- Curved neck of a water cannon. It leads water from a swivel into the nozzle's elbow, and carries that elbow.
- Datum: where the swivel axis (z, up) crosses the elevation axis (x). Sizes in mm.
- Below: a 6061 aluminium stem, 120 outside and 100 inside, is welded on at z = −215. Its spigot, 105.8 across, stands 4 up into the neck.
- At −x: a bearing, 135 outside and 12 wide, is seated from x = −70 to −82. The elbow's sealed 110 mm spigot follows it. Its retainer has six M8 screws on radius 81, at 22°, 68° and 114° each side of up.
- At +x: a bracket bolts to a face at x = 75, z = −127, with four M10 at ±19 and two 10 mm dowels at y = ±29. It holds the elbow's far end and the drive that tilts it: with the jet, 700 N m about the middle of that face.
- The elbow is a ball of radius 78 at the datum.
- Stay within 230 of the swivel axis.
- 150 L/s at up to 16 bar; the jet pushes with 6.7 kN through the datum.
- 40 a year.

A 100 mm passage that bends twice in so little room is a job for a core. I sand-cast it in A356, which pours well and welds to the stem. It lies on its side, and flat bosses have draft from the parting plane.

The passage leans out through a 70° bend, then loops back through 160° to the hub. Both have a 60 mm centre radius. At 19 m/s such tight bends cost pressure, so slots in the core cast a 5 mm turning vane into each.

The wall is 6 mm: 16 bar gives 1.6 × 100/12 = 13 MPa.

The foot thickens to a 120 mm collar, bevelled for a weld 7 mm deep. There the jet gives 6.7 kN × 215 mm / 66,400 mm³ = 22 MPa, and pressure adds 6.

The hub and bracket faces carry at least 2 mm of machining stock; bearing seat and seal bore are milled from the solid hub. A weep hole between bearing and seal shows a leak before water reaches the rollers. Level with the elevation axis, it would let water stand 61 mm deep against the bearing before any ran out. So it lies at z = −61.5, drilled from the −y side as far as y = 0. There it drains the room's floor, and leaves 9.5 mm of metal over the passage below and 1.5 mm behind the bearing's shoulder. An end mill starts it on the slanting rim, and it is drilled before the room is milled, so that the drill stays in solid metal.

The model, in build123d:

```python
"""Gooseneck."""

import math
from build123d import *

Y = Vector(0, 1, 0)
Z = Vector(0, 0, 1)
CUT = Mode.SUBTRACT
BOTH = (1, -1)
CLEAR = {3: 3.4, 4: 4.5, 5: 5.5, 6: 6.6, 8: 9, 10: 11, 12: 13.5, 16: 17.5}


def sin(a):
    return math.sin(math.radians(a))


def cos(a):
    return math.cos(math.radians(a))


def polar(r, a):
    return r * cos(a), r * sin(a)


def circle_of(r, count, first=0):
    return [polar(r, first + 360 * k / count) for k in range(count)]


def corners_of(x, y):
    return [(x, y), (-x, y), (-x, -y), (x, -y)]


def around(centre, pattern):
    return [(centre[0] + x, centre[1] + y) for x, y in pattern]


def oblong(x0, x1, y0, y1, r=0):
    return [(x0, y0, r), (x1, y0, r), (x1, y1, r), (x0, y1, r)]


def doubled(half):
    """An outline from its half on +x."""
    return [*half, *[(-p[0], *p[1:]) for p in reversed(half)]]


def facing(point, up, x=None):
    return Plane(origin=Vector(point), x_dir=x, z_dir=up)


def outline(corners):
    """A face from corners (x, y) or (x, y, radius)."""
    spots, runs, edges = [Vector(c[0], c[1]) for c in corners], [], []
    for k, (c, p) in enumerate(zip(corners, spots)):
        r = c[2] if len(c) > 2 else 0
        back, on = (spots[k - 1] - p).normalized(), (spots[(k + 1) % len(spots)] - p).normalized()
        half = back.get_angle(on) / 2
        reach = r * cos(half) / sin(half)
        runs.append((p + back * reach, p + (back + on).normalized() * (r / sin(half) - r), p + on * reach) if r else (p,))
    for run, following in zip(runs, runs[1:] + runs[:1]):
        if len(run) == 3:
            edges.append(Edge.make_three_point_arc(*run))
        if (following[0] - run[-1]).length > 1e-6:
            edges.append(Edge.make_line(run[-1], following[0]))
    return Face(Wire(edges))


def prism(corners, z0, z1, plane=Plane.XY, mode=Mode.ADD):
    """Extrudes an outline from z0 to z1 of a plane."""
    with BuildSketch(plane.offset(z0)) as sketch:
        add(outline(corners))
    extrude(sketch.sketch, amount=z1 - z0, dir=plane.z_dir, mode=mode)


def discs(centres, d, z0, z1, plane=Plane.XY, mode=Mode.ADD):
    with BuildSketch(plane.offset(z0)) as sketch:
        with Locations(*centres):
            Circle(d / 2)
    extrude(sketch.sketch, amount=z1 - z0, dir=plane.z_dir, mode=mode)


def holes(centres, d, z0, z1, plane=Plane.XY):
    discs(centres, d, z0, z1, plane, CUT)


def turned(profile, plane=Plane.XY, mode=Mode.ADD):
    """Revolves a closed profile of (diameter, z) or (diameter, z, chamfer) about the plane's normal."""
    spots, corners = [Vector(p[0] / 2, p[1]) for p in profile], []
    for k, (p, spot) in enumerate(zip(profile, spots)):
        ends = [spot + (spots[j % len(spots)] - spot).normalized() * p[2] for j in (k - 1, k + 1)] if len(p) > 2 else [spot]
        corners += [(e.X, e.Y) for e in ends]
    with BuildSketch(facing(plane.origin, -plane.y_dir, plane.x_dir)) as sketch:
        add(outline(corners))
    revolve(sketch.sketch, Axis(plane.origin, plane.z_dir), mode=mode)


MIDDLE = [(0, 0)]
FRONT = Plane.XZ  # x across, z up, its normal toward -y
ELEVATION_Z = 855
WATERWAY, VANE_R, VANE = 100, 42, 5  # 19 m/s at 150 L/s; the neck's two vaned bends and the elbow's lose about 2 bar
RACE_BORE = 110
RACE_D = 135
RACE = 12
RACE_LIP = 126
STEM_TOP = 640
WELD_SOCKET_D, WELD_SOCKET = 106, 4
STEM_D = 120
NECK_D, NECK_BEND, NECK_LEAN, NECK_LOOP_X = 112, 60, 70, -94
NECK_COLLAR, WELD_BEVEL = 22, 6
HUB_X, HUB_BACK_X, HUB_D, HUB_SEAT = -70, -90, 186, RACE_D + 0.1  # the bearing slides into its seat
HUB_SCREWS = [polar(81, 90 + s * a) for s in BOTH for a in (22, 68, 114)]
PAD_X = 75
PAD_Z = -127
PAD_D = 80
PAD_SCREWS, PAD_DOWELS = corners_of(19, 19), circle_of(29, 2)  # the dowels alone bear the 700 N m of jet and drive, at 155 MPa
NECK_FOOT = STEM_TOP - ELEVATION_Z
CAST_STOCK, CAST_DRAFT = 3, 0.027


def race_bore(z, d=HUB_SEAT, lip=RACE_LIP):
    """From the floor of the bearing's seat, at z, on: the room that weeps, then the seal's bore."""
    return [(d, z), (lip, z), (lip, z - 5), (RACE_BORE, z - 5, 1.5), (RACE_BORE, z - 20)]


NECK_SLOPE = (NECK_BEND * (2 * cos(NECK_LEAN) - 1) - NECK_LOOP_X) / sin(NECK_LEAN)
KNEE = Vector(-NECK_BEND, 0, -NECK_BEND * (1 + 2 * sin(NECK_LEAN)) - NECK_SLOPE * cos(NECK_LEAN))  # the centres of the neck's two bends
LOOP = Vector(NECK_LOOP_X, 0, -NECK_BEND)


def on_bend(centre, a):
    return centre + Vector(cos(a), 0, sin(a)) * NECK_BEND


def bent_tube(d, start, end, *bends):
    """A round section swept from start, up along z, round each bend (centre, from, to) and on to end."""
    path, here = [], Vector(start)
    for centre, first, last in bends:
        path += [Edge.make_line(here, on_bend(centre, first)), Edge.make_three_point_arc(*[on_bend(centre, a) for a in (first, (first + last) / 2, last)])]
        here = on_bend(centre, last)
    with BuildSketch(facing(start, Z, Y)) as section:
        Circle(d / 2)
    sweep(section.sketch, Wire([*path, Edge.make_line(here, end)]))


def neck_tube(d, below, beyond):
    bent_tube(d, (0, 0, below), (beyond, 0, 0), (KNEE, 0, NECK_LEAN), (LOOP, 180 + NECK_LEAN, 90))


def vane(centre, first, last):
    """The slot in a core that casts a turning vane; it has draft toward both walls."""
    half = [(VANE / 2 + 1.5, -NECK_BEND), (VANE / 2, 0), (VANE / 2 + 1.5, NECK_BEND)]
    with BuildSketch(facing(centre, (sin(first), 0, -cos(first)), (cos(first), 0, sin(first)))) as section:
        add(outline(around((VANE_R, 0), doubled(half))))
    revolve(section.sketch, Axis(centre, -Y), last - first, mode=CUT)


def gooseneck_core(prints):
    with BuildPart(mode=Mode.PRIVATE) as core:
        neck_tube(WATERWAY, NECK_FOOT - prints, HUB_X + prints)
        vane(KNEE, 5, NECK_LEAN - 5)
        vane(LOOP, 115, 175 + NECK_LEAN)
    return core.part


def drafted_disc(centre_z, d, x0, x1):
    """A round boss along x whose flat faces fall away from the parting, y = 0."""
    rise = CAST_DRAFT * d / 2
    with BuildPart(mode=Mode.PRIVATE) as boss:
        discs([(0, centre_z)], d, x0 - 10, x1 + 10, Plane.YZ)
        prism([(x1 + rise, 0), (x1 - rise, d), (x0 + rise, d), (x0 - rise, 0), (x0 + rise, -d), (x1 - rise, -d)], centre_z - d, centre_z + d, mode=Mode.INTERSECT)
    add(boss.part)


def gooseneck_outside():
    """The casting's outside, with its machining stock."""
    neck_tube(NECK_D, NECK_FOOT, HUB_X - 5)
    turned([(0, NECK_FOOT - CAST_STOCK - 2), (STEM_D, NECK_FOOT - CAST_STOCK - 2), (STEM_D, NECK_FOOT + NECK_COLLAR), (WATERWAY, NECK_FOOT + NECK_COLLAR + 14), (0, NECK_FOOT + NECK_COLLAR + 14)])
    prism([(0, NECK_FOOT - CAST_STOCK - 1.9), (70, NECK_FOOT - CAST_STOCK), (70, NECK_FOOT - 20), (-70, NECK_FOOT - 20), (-70, NECK_FOOT - CAST_STOCK)], -70, 70, Plane.YZ, CUT)
    drafted_disc(0, HUB_D, HUB_BACK_X - 1, HUB_X + 2)
    turned([(0, HUB_X - 5), (140, HUB_X - 5), (140, HUB_BACK_X - 5), (NECK_D + 3, HUB_BACK_X - 26), (0, HUB_BACK_X - 40)], Plane.YZ)
    drafted_disc(PAD_Z, PAD_D, -45, PAD_X + 2)
    fillet(edges().sort_by_distance((NECK_D / 2, 0, PAD_Z - PAD_D / 2))[0], 4)


with BuildPart() as p:
    gooseneck_outside()
    add(gooseneck_core(20), mode=CUT)
    prism(oblong(-100, 100, -56, 110), HUB_X, HUB_X + 10, Plane.YZ, CUT)
    turned([(0, HUB_X + 10), (HUB_SEAT, HUB_X + 10), *race_bore(HUB_X - RACE), (0, HUB_X - RACE - 20)], Plane.YZ, CUT)
    holes(HUB_SCREWS, CLEAR[8], HUB_BACK_X, HUB_X, Plane.YZ)
    holes(HUB_SCREWS, 16, HUB_BACK_X - 6, HUB_BACK_X, Plane.YZ)
    holes([(0, PAD_Z)], PAD_D + 4, PAD_X, PAD_X + 10, Plane.YZ)
    holes(around((0, PAD_Z), PAD_SCREWS), 10, PAD_X - 22, PAD_X, Plane.YZ)
    holes(around((0, PAD_Z), PAD_DOWELS), 10, PAD_X - 16, PAD_X, Plane.YZ)
    holes([(HUB_X - RACE - 3.5, 1.5 - RACE_LIP / 2)], 4, 0, HUB_D, FRONT)  # weep hole, at the floor of its room
    turned([(0, NECK_FOOT), (STEM_D - 2 * WELD_BEVEL, NECK_FOOT), (STEM_D + 2, NECK_FOOT + WELD_BEVEL + 1), (STEM_D + 2, NECK_FOOT - 10), (0, NECK_FOOT - 10)], mode=CUT)
    holes(MIDDLE, WELD_SOCKET_D, NECK_FOOT, NECK_FOOT + WELD_SOCKET + 0.2)

result = p.part
```
